- Holds the outer ring of a motor's front bearing in its bore against 2,150 N of thrust toward the rear.
- Datum: rear face of the bearing and shaft axis; distances run rearward.
- Bearing: 140 mm outside; its seal and inner ring lie within 120 mm and must not be touched.
- The flange that holds the bearing ends at 1 mm. Four 6.6 mm holes on a 158 mm circle pass through it for M6 screws, whose tips reach 7.3 mm.
- The screws enter from the front: the part waits loose on the shaft, whose largest diameter here is 77 mm, while the flange goes on.
- Live windings begin at 11 mm; keep 3 mm of air to them. The housing around is 186 mm across.
- 2,000 a year; oil-free air at about 100 °C.

Screw heads behind the ring would reach 13.3 mm, into the windings, so the threads have to be in this part, and the screws pull it forward from the front. It is a ring turned from S235 hollow bar, with four M6 threads through 6 mm of steel. Each takes 540 N of the thrust.

A lip 1.3 mm high reaches into the bearing bore. The flange ends 1 mm behind the bearing, so a 0.3 mm gap is left and the screws clamp the bearing first. At the usual 10 N·m they dish the ring until its rim touches the flange, but that alone takes about 12 kN, all of it on the bearing and over five times the thrust. The lip is 139.9 mm across and centres the ring as it is drawn up.

The 124 mm bore clears the seal and passes over the shaft. The 172 mm outside leaves 4 mm of metal beyond each thread. The rear face lies at 7.3 mm, flush with the screw tips and 3.7 mm from the windings. Zinc keeps rust off.

The part in CadQuery (millimetres):

```python
"""Bearing retainer.

Z is the shaft's axis and points to the front; z = 0 is the ring's front face beside the lip, 1.3 mm behind the bearing.
The X_ values are places along the shaft: 0 on the motor's mounting face, negative to the rear.
"""

import cadquery as cq

FLANGE_L = 32
FRONT_SPIGOT_L = 9
FRONT_BEARING = (65, 140, 33, 88, 120)  # 6313-2RS C3
X_FRONT_BEARING = -40  # the shaft's shoulder
FRONT_RELIEF_D = 124
RETAINER_D = 172
RETAINER_T = 6
RETAINER_CIRCLE = 158
RETAINER_GAP = 0.3  # to the flange, so that the screws clamp the outer ring

X_FRONT_SPIGOT = -FLANGE_L - FRONT_SPIGOT_L
X_RETAINER = X_FRONT_SPIGOT - RETAINER_GAP
RETAINER_LIP = X_FRONT_BEARING - X_RETAINER
RETAINER_PILOT_D = FRONT_BEARING[1] - 0.1

retainer = (
    cq.Workplane("XY")
    .circle(RETAINER_D / 2)
    .extrude(-RETAINER_T)
    .faces(">Z")
    .edges()
    .chamfer(0.3)
    .faces(">Z")
    .workplane()
    .circle(RETAINER_PILOT_D / 2)
    .extrude(RETAINER_LIP)
    .faces(">Z")
    .workplane()
    .hole(FRONT_RELIEF_D)
    .faces("<Z or >Z")
    .edges()
    .chamfer(0.3)
    .faces(">Z")
    .workplane()
    .polarArray(RETAINER_CIRCLE / 2, 0, 360, 4)
    .hole(6)  # M6
)

result = retainer
```
